Design the plate that carries the supply connector at the back of a robot's base. Take the centre of the base's window as datum, x across and y up.

The window is 110 x 66 mm. An O-ring of 2 mm cord lies round it in a groove 1.5 mm deep, whose outer edge measures 121 x 77 mm. Six M4 threads in the casting stand at (±62, ±42) and (0, ±42). The machined face is 148 mm wide at its narrowest.

The connector is a size 16B bulkhead housing, centred at (0, −12). Its flange is 113 x 43 mm and 4 mm thick, its body needs an 82 x 35 mm opening, and its four M4 screws stand 103 x 32 mm apart. It has its own gasket. Sealing washers 1 mm thick go under the heads.

The joint must keep out water at 1 m. People will pull on the cable. Nobody can hold a nut behind the plate once it is on.

Since no nut can be held inside, the connector's screws need threads in the plate itself. That sets the thickness: 4 mm of steel gives an M4 thread 5.7 turns, where 2 mm would give fewer than three. An M4 x 10 passes the washer, the flange and the squeezed gasket, and still fills the thread.

The plate is flat DC01 sheet, laser cut, tapped and painted black. It measures 138 x 98 mm, which puts its edges 7 mm outside the corner screws and well beyond the groove. It is screwed down metal to metal, so the groove's depth alone sets the squeeze on the O-ring: (2 − 1.5) / 2 = 25%.

The six fixing holes are 4.5 mm. The opening is cut at the connector's own 82 x 35 mm, with 2 mm corners, so the flange covers it all round.

The part in FreeCAD (millimetres):

```python
"""Connector plate."""

import FreeCAD as App
import Part
from FreeCAD import Vector

CLEAR = {2.5: 2.7, 3: 3.4, 4: 4.5, 5: 5.5, 6: 6.6, 8: 9, 12: 14}


def grid_of(length, width):
    return [(x * length / 2, y * width / 2) for x, y in ((1, 1), (-1, 1), (-1, -1), (1, -1))]


class Hatch:
    """A flat plate over a window of the base; it is screwed down to the metal, over an O-ring in a groove."""

    def __init__(self, size, thickness, screws):
        self.size = size
        self.thickness = thickness
        self.screws = screws


REAR_HATCH = Hatch((138, 98), 4, [*grid_of(124, 84), (0, 42), (0, -42)])
INLET_PITCH = (103, 32)
INLET_CUT = (82, 35)
INLET_DROP = 12


def rounded_box(length, width, height, radius):
    """A box centred on the Z axis, with its upright edges rounded."""
    box = Part.makeBox(length, width, height, Vector(-length / 2, -width / 2, 0))
    return box.makeFillet(radius, [e for e in box.Edges if e.BoundBox.ZLength > height / 2])


def holes(top, spots, d, depth):
    """Holes that go down from the height top."""
    return [Part.makeCylinder(d / 2, depth, Vector(x, y, top - depth)) for x, y in spots]


def hatch_plate(hatch):
    plate = rounded_box(*hatch.size, hatch.thickness, 3)
    return plate.cut(holes(hatch.thickness, hatch.screws, CLEAR[4], hatch.thickness))


INLET_SPOTS = [(x, y - INLET_DROP) for x, y in grid_of(*INLET_PITCH)]

plate = hatch_plate(REAR_HATCH)
inlet = rounded_box(*INLET_CUT, REAR_HATCH.thickness, 2)
plate = plate.cut(inlet.translated(Vector(0, -INLET_DROP, 0)))
plate = plate.cut(holes(REAR_HATCH.thickness, INLET_SPOTS, 4, REAR_HATCH.thickness))

result = plate
Part.show(result)
```
